Under a palletizing robot's cast base is a round opening, 300 mm across, through which fitters reach the gearbox screws and the cables. It needs a cover that keeps out hands and falling dirt when the robot is moved. The opening lies in a face 10 mm above the plane on which the base stands, with a recess 362 mm across and 2 mm deep round it and six M6 threads on a 332 mm circle. Nothing may reach the standing plane. The cover carries only its own weight, in dusty halls with some splashes, and 1,500 are made a year.

With no load to speak of, a flat disc is enough: 3 mm S235, laser-cut and zinc plated. At 2.4 kg one person can hold it overhead while starting the screws.

It is 360 mm across, so it goes up into the recess with 1 mm of play all round. That brings it only roughly over the threads, as an M6 screw has 0.3 mm of play all round in its hole: the fitter turns and shifts the disc until the first screws start. Six 6.6 mm holes on 332 mm leave almost 11 mm of steel to the rim.

Height decides the thickness and the screws. The disc stands 1 mm out of the recess, and the 6 mm heads of M6 cap screws stand below that, which leaves 3 mm to the standing plane. So the sheet needs no countersinks.

CAD program (FreeCAD, mm):

```python
"""Belly cover. z = 0 is the face that lies in the recess, 12 mm above the standing plane; +z points down."""

import math
import FreeCAD as App
import Part
from FreeCAD import Vector

CLEAR = {3: 3.4, 4: 4.5, 5: 5.5, 6: 6.6, 8: 9, 10: 11, 12: 13.5, 16: 17.5, 20: 22, 24: 26}
BELLY_COVER = 360
BELLY_CIRCLE = 332
THICK = 3


def polar(radius, angle):
    return radius * math.cos(math.radians(angle)), radius * math.sin(math.radians(angle))


def circle_of(count, diameter, start=0):
    return [polar(diameter / 2, start + 360 * k / count) for k in range(count)]


sheet = Part.makeCylinder(BELLY_COVER / 2, THICK)
cutouts = [Part.makeCylinder(CLEAR[6] / 2, THICK, Vector(x, y, 0)) for x, y in circle_of(6, BELLY_CIRCLE)]

result = sheet.cut(cutouts)
Part.show(result)
```
